- Job: joins the dome of a deep-sea float to its hull tube and passes the dome's thrust into the tube's end.
- Datum: the tube's end face, z up.
- Tube: 165 mm outside with an M165x1.5 male thread below z = 0; bore 149 mm.
- Dome: 148.9 mm spigot through the band; seat at z = 18, flat out to r = 81, with a 164 mm sphere above. A 6 mm wide locking groove is centred at z = 9. Until they enter the tube, the spigot's two O-rings stand out to about 150.5 mm.
- Load: 349 kN downward at 200 bar, 436 kN in the proof test.
- The dome must stay on while the float is handled on deck, yet come off with two hand levers when vacuum and seals hold it.
- The spigot's O-rings pass through the band on assembly and mustn't be cut.
- Sea water for 18 months; six pieces a year.

Between dome and tube this ring works in plain compression. The dome's seat bears on about 2,660 mm², so 349 kN gives 131 MPa on average, and 164 MPa in proof. 6061-T6 carries that, though the edges may bed in during the first proof. It is turned from thick tube and parted off.

The flange between tube and dome is 18 mm thick. A skirt with the M165x1.5 thread reaches 11 mm down the tube, with a run-out groove at its root. Outside, the band tapers from 172 to 164 mm to meet the sphere.

Only a short land at 150 mm guides the spigot: 0.5 mm of it, under a 1.5 mm lead-in. Below it the bore opens to 152 mm, which keeps the edges of three tapped M5 holes off the passing O-rings. Screws in those holes enter the dome's groove. Two milled notches, 12 mm wide and 2.5 mm high, take the levers.

CAD program (build123d, mm):

```python
"""Upper band. Its z = 0 is the skirt's lower edge, 11 mm below the tube's end face."""

from build123d import *

FINE = 1.5  # pitch of the M165 thread
RELIEF = 3  # width of its run-out groove
EDGE = 0.5  # edge break and lead-in
HULL_D = 165
UPPER_FLANGE = 18
BAND_BORE, BAND_LAND, BAND_RECESS = 150, 2, 152  # the land guides the spigot, and the recess keeps the screws' holes off its O-rings
PRY_R, PRY_W, PRY_H, PRY_ANGLES = 78, 12, 2.5, (0, 180)  # notches for two levers under the dome
UPPER_BAND_D, UPPER_BAND_H, UPPER_BAND_LAND, SEAM = 172, 29, 6, 1
LOCK_ANGLES = (90, 210, 330)
SPHERE_R = 82


def radial(r, z, angles):
    """Places round the axis whose own z points outward."""
    return [Rot(0, 0, a) * Pos(r, 0, z) * Rot(0, 90, 0) for a in angles]


def half_section(*corners):
    """A section to revolve, through (r, z) corners. A third size chamfers that corner; a negative one rounds it."""
    with BuildSketch(Plane.XZ) as section:
        Polygon(*[c[:2] for c in corners], align=None)
        for r, z, size in (c for c in corners if len(c) == 3):
            corner = section.vertices().sort_by_distance((r, z, 0))[0]
            if size > 0:
                chamfer(corner, size)
            else:
                fillet(corner, -size)
    return section.sketch


def ring_section(bore, d, z, h):
    return half_section((bore / 2, z), (d / 2, z), (d / 2, z + h), (bore / 2, z + h))


def inner_relief(d, z):
    return ring_section(d - 2 * FINE, d + 0.4, z, RELIEF)


def band_bore(flange):
    """Corners of a band's inside, by their distance below the dome's seat: lead-in, land, recess and the seat of the tube."""
    bore, recess = BAND_BORE / 2, BAND_RECESS / 2
    return [(bore + 0.5, 0), (bore, BAND_LAND - 0.5), (bore, BAND_LAND), (recess, BAND_LAND + 1.2), (recess, flange), (HULL_D / 2, flange)]


def pry_notches(z):
    with BuildSketch(Plane.XY.offset(z)) as notches:
        with PolarLocations(PRY_R + PRY_W, len(PRY_ANGLES), PRY_ANGLES[0]):
            SlotOverall(2 * PRY_W, PRY_W)
    return notches.sketch


outer, top = UPPER_BAND_D / 2, UPPER_BAND_H
with BuildPart() as band:
    revolve(half_section((HULL_D / 2, 0, EDGE), (outer, 0, EDGE), (outer, UPPER_BAND_LAND), (SPHERE_R, top - SEAM), (SPHERE_R - SEAM, top),
                         *[(r, top - z) for r, z in band_bore(UPPER_FLANGE)]), Axis.Z)
    revolve(inner_relief(HULL_D, top - UPPER_FLANGE - RELIEF), Axis.Z, mode=Mode.SUBTRACT)
    extrude(pry_notches(top - PRY_H), PRY_H, mode=Mode.SUBTRACT)
    with Locations(*radial(outer, top - UPPER_FLANGE / 2, LOCK_ANGLES)):
        Hole(5 / 2, 14)

result = band.part
```
